Three leads run through each tubular arm of a spraying drone into its sealed body. At the arm's root something must hold them, so that folding the arm doesn't tug at the plugs inside. It must also keep out spray that has got into the tube.

- Tube bore: 37 mm. The part sits 10 mm in from the tube's end, beyond a notch 8 mm long.
- Datum is the tube's axis. Two silicone power leads, 4.2 mm, lie 4.4 mm to either side and 2 mm above it. One signal lead, 2.5 mm, lies 9 mm above it.
- It goes in by hand from the open end, with the leads threaded.

Expect pesticide mist, some oil and vibration. We fit six to a craft, 9,000 a year.

One rubber bung can both grip and seal. At 38 mm it is 1 mm larger than the tube's bore, so it holds by its own squeeze and needs no fastener. NBR stands oil and mist.

A solid plug would be stiff to push in. This one is a cup, 10 mm long: a 3 mm web closes the tube, and a thin rim presses on the wall. The rim tapers slightly and has a 1 mm bevel to start it into the bore.

Each lead passes through a boss as long as the bung, because a hole through the web alone would grip only 3 mm. The holes are 0.88 of the lead's diameter, 3.7 and 2.2 mm, so the rubber stretches round each lead.

Web, rim and bosses all open to one side, so it is compression moulded in a plain two-part mould, parted at its flat back.

CAD program (build123d, mm):

```python
"""Cable clamp. A rubber bung that grips an arm's three leads and keeps spray out of the body.

The tube's axis is z, from the flat back into the tube, and y is up: LEAD_Y is laid off along x, LEAD_Z and SIGNAL_Z along y.
"""

from build123d import *

BUNG_D = 38
BUNG_T = 10
LEAD_D = 4.2
SIGNAL_D = 2.5
LEAD_Y, LEAD_Z, SIGNAL_Z, LEAD_GRIP = 4.4, 2, 9, 0.88       # its holes, and their share of a lead's diameter
BASE = (Align.CENTER, Align.CENTER, Align.MIN)


def lathe(points, axis=Axis.Z):
    """A body of revolution: points are (radius, z) about Z, or (x, radius) about X."""
    with BuildPart() as body:
        with BuildSketch(Plane.XZ):
            Polygon(*points, align=None)
        revolve(axis=axis)
    return body.part


r = BUNG_D / 2
with BuildPart() as bung:
    add(lathe([(0, 0), (r, 0), (r - 0.1, BUNG_T - 1), (r - 1, BUNG_T), (r - 2.6, BUNG_T), (r - 3, 3), (0, 3)]))
    for d, at in ((LEAD_D, (-LEAD_Y, LEAD_Z)), (LEAD_D, (LEAD_Y, LEAD_Z)), (SIGNAL_D, (0, SIGNAL_Z))):
        with Locations(at):
            Cone(d / 2 + 2, d / 2 + 1.2, BUNG_T, align=BASE)
            Hole(LEAD_GRIP * d / 2)

result = bung.part
```
